Four cables feed a lift that travels 5.7 m. They climb this mast from the floor, then hang in a free loop to the lift.

- Heights are from the floor. The mast stands against the inner faces of two level braces, centred at 290 and 2,170 mm, each 120 mm high.
- The loop's lift end moves between 163 and 5,910 mm. The mast should release the cables near the middle of that travel or a little above.
- The cables, of 7 to 12 mm, are held by clamps 60 mm wide, 20 mm deep and 30 mm high.
- Parts of the lift pass 53 mm from the braces' inner faces.
- Load: the cables' weight, under 50 N.
- Dry, dusty hall; twelve a year.

The middle of the travel is at about 3,040 mm. The mast ends at 3,400 mm, with room there for the last clamp, so the loop serves both ends of the travel with little spare cable.

I use 80 × 30 × 6 mm channel in S235, with its web against the braces and its flanges toward the lift. Inside it is 68 mm wide and 24 mm deep, so the clamps and cables lie sheltered between the flanges. The flanges stop 23 mm short of the passing lift.

Above the upper brace 1,170 mm stands free. The channel is stiff enough for that under so small a load, and needs no third fixing.

It is a single saw cut of 3,340 mm without holes, since clamps and braces are both welded to it.

CAD program (CadQuery, mm):

```python
"""Cable mast."""

import cadquery as cq

W, H, WALL = 80, 30, 6
MAST_Z = (60, 3400)

start, end = MAST_Z
result = (
    cq.Workplane("XY", origin=(0, 0, start))
    .polyline([
        (-W / 2, 0),
        (W / 2, 0),
        (W / 2, H),
        (W / 2 - WALL, H),
        (W / 2 - WALL, WALL),
        (-W / 2 + WALL, WALL),
        (-W / 2 + WALL, H),
        (-W / 2, H),
    ])
    .close()
    .extrude(end - start)
)
```
